- A welding robot's turning head has a 60 x 70 mm opening in its side wall, beside a motor. Cover it so that warm air gets out and falling spatter stays out.
- Datum: the lower of two cast posts with M5 threads. Their ends stand 50.8 mm off the wall.
- Second post: 6 mm forward, 100 mm up.
- Opening: 18 to 78 mm forward of the datum and 17 to 87 mm above it.
- A cast duct stands at least 88 mm forward and shields part of that side. A ledge lies at least 14 mm below the datum. The top and the rear are open.
- An earth screw on the wall, 8 mm forward and 57 mm up, must be reachable once the cover is off.
- No load but a knock from a hand. 1,500 a year.

Spatter falls, so the top and the rear need walls, while the duct and the ledge help on the other two sides. That makes a panel of 102 x 122 mm with two flanges. They are 50 mm deep and stop 2 mm short of the wall's plane, so the cover seats on its posts and not on a cast surface. The panel's front edge stays at least 1 mm off the duct, and its lower edge at least 2 mm above the ledge.

Fourteen louvres, each 33 mm long and 4 mm high, stand in two columns. They open downward, so air passes and falling sparks don't. Each opens about 80 mm², 11 cm² in all.

The material is 1.2 mm DC01, soft enough to form the louvres. A turret press punches the outline and forms the louvres with one repeated tool, so 1,500 a year need no die of their own. Two bends follow, with the corner between the flanges cut free. Then the cover is tumbled and painted.

The part in FreeCAD (millimetres):

```python
"""Louvre cover."""

import math

import FreeCAD as App
import Part
from FreeCAD import Vector

CLEAR = {3: 3.4, 4: 4.5, 5: 5.5, 6: 6.6, 8: 9, 10: 11}
LOUVRE_X = (-135, -33)
LOUVRE_Z = (156, 278)
LOUVRE_T = 1.2
LOUVRE_FLANGE = 50
LOUVRE, LOUVRE_GRID, LOUVRE_AT = (33, 9, 4), (38, 13, 2, 7), (-78, 215)
LOUVRE_POSTS = [(-120, 168), (-114, 268)]


def slab(points, sweep):
    return Part.Face(Part.makePolygon(points + points[:1])).extrude(sweep)


def bent(corner, inward, t, sweep):
    """Sheet bent at right angles at a corner of its outer face, from inward to down, inner radius t."""
    down = Vector(0, 0, -1)
    centre = corner + (inward + down) * (2 * t)
    middle = (inward + down) * (t / math.sqrt(2))
    a = corner + inward * (3 * t)
    b = corner + inward * (2 * t)
    c = corner + down * (2 * t)
    d = corner + down * LOUVRE_FLANGE
    e, f = d + inward * t, c + inward * t
    g, h = b + down * t, a + down * t
    wire = Part.Wire([
        Part.makeLine(a, b),
        Part.Arc(b, centre - middle * 2, c).toShape(),
        Part.makeLine(c, d),
        Part.makeLine(d, e),
        Part.makeLine(e, f),
        Part.Arc(f, centre - middle, g).toShape(),
        Part.makeLine(g, h),
        Part.makeLine(h, a),
    ])
    return Part.Face(wire).extrude(sweep)


def louvre_hood(sunk):
    length, width, height = LOUVRE
    wedge = slab([
        Vector(-length / 2, -width / 2, -sunk),
        Vector(-length / 2, width / 2, -sunk),
        Vector(-length / 2, -width / 2, height - sunk),
    ], Vector(length, 0, 0))
    top = length / 2 - height - 1
    ends = slab([
        Vector(-length / 2, -width, -sunk),
        Vector(length / 2, -width, -sunk),
        Vector(top, -width, height + 1 - sunk),
        Vector(-top, -width, height + 1 - sunk),
    ], Vector(0, 2 * width, 0))
    return wedge.common(ends)


def make_louvre_cover():
    """Lies with its inner face on z = 0, where the posts end; x runs forward, y up and z away from the wall. The datum, the lower post, is at (-120, 168)."""
    (x0, x1), (y0, y1), t = LOUVRE_X, LOUVRE_Z, LOUVRE_T
    relief = 4 * t
    sheet = slab([
        Vector(x0 + 2 * t, y0, 0),
        Vector(x1, y0, 0),
        Vector(x1, y1 - 2 * t, 0),
        Vector(x0 + relief, y1 - 2 * t, 0),
        Vector(x0 + relief, y1 - relief, 0),
        Vector(x0 + 2 * t, y1 - relief, 0),
    ], Vector(0, 0, t))
    upper = bent(Vector(x0 + relief, y1, t), Vector(0, -1, 0), t, Vector(x1 - x0 - relief, 0, 0))
    side = bent(Vector(x0, y0, t), Vector(1, 0, 0), t, Vector(0, y1 - relief - y0, 0))

    dx, dy, nx, ny = LOUVRE_GRID
    spots = [
        Vector(LOUVRE_AT[0] + (i - (nx - 1) / 2) * dx, LOUVRE_AT[1] + (j - (ny - 1) / 2) * dy, 0)
        for i in range(nx) for j in range(ny)
    ]
    outer, inner = louvre_hood(-t), louvre_hood(0)
    cover = sheet.multiFuse([upper, side] + [outer.translated(p) for p in spots]).removeSplitter()

    holes = [Part.makeCylinder(CLEAR[5] / 2, 3 * t, Vector(x, y, -t)) for x, y in LOUVRE_POSTS]
    return cover.cut([inner.translated(p) for p in spots] + holes).removeSplitter()


result = make_louvre_cover()
Part.show(result)
```
